- Gives a pump rotor its upper plane for balancing weights, and lies under the heads of the screws that hold rotor to shaft.
- It spins at 27,000 rpm, at up to 120 °C, in corrosive process gas.
- Datum: the rotor's aluminium web, z = 0, and the shaft's axis.
- The shaft's spigot, radius 12.04, stands 4 mm above the web; its last millimetre is tapered.
- Six M6 screws pass at radius 21, every 60° from 0°. Their lock washers are 10.8 mm across.
- The cup round it has a radius of 33, with a 2 mm fillet at its floor.
- Weights must be reachable from above with the screws tight.
- 500 a year.

The spigot centres the plate: a bore radius of 12.1 leaves 0.06 mm, so the plate adds little unbalance of its own. At 4 mm thick it ends level with the spigot. An outside radius of 30 stays clear of the cup's corner fillet.

Stainless 304 resists the gas, holds threads in a thin plate, and spreads the washers' pressure over the softer aluminium. Spinning stresses it little. At the bore, ρω²/4 × (3.3 × 0.030² + 0.7 × 0.012²) gives about 49 MPa, before the holes concentrate it.

Six 6.6 mm holes take the screws. Six M4 holes for weights lie midway between them at radius 25, about 5 mm clear of the washers and 3 mm from the rim. One gram there corrects 25 g·mm.

It is turned from hollow bar, then drilled and tapped in a jig.

The part in OpenSCAD (millimetres):

```openscad
// Balance plate.

$fn = 96;

CLEAR_6 = 6.6;
WIDE_SLIP = 0.1;

SPIGOT_R = 12;
BALANCE_R = 30;
BALANCE_T = 4;

// Rings of screws: size, radius and angles
ROTOR_SCREWS_M = 6;
ROTOR_SCREWS_R = 21;
ROTOR_SCREWS_ANGLES = [for (k = [0:5]) 60 * k];
PLATE_TRIM_M = 4;
PLATE_TRIM_R = 25;
PLATE_TRIM_ANGLES = [for (k = [0:5]) 30 + 60 * k];

eps = 0.01;

// Upright places round the axis.
module polar(r, angles) {
    for (a = angles)
        rotate([0, 0, a])
            translate([0, -r, 0])
                children();
}

module hole(d) {
    translate([0, 0, -eps])
        cylinder(d = d, h = BALANCE_T + 2 * eps);
}

difference() {
    cylinder(r = BALANCE_R, h = BALANCE_T);
    hole(2 * (SPIGOT_R + WIDE_SLIP));
    polar(ROTOR_SCREWS_R, ROTOR_SCREWS_ANGLES)
        hole(CLEAR_6);
    polar(PLATE_TRIM_R, PLATE_TRIM_ANGLES)
        hole(PLATE_TRIM_M);
}
```
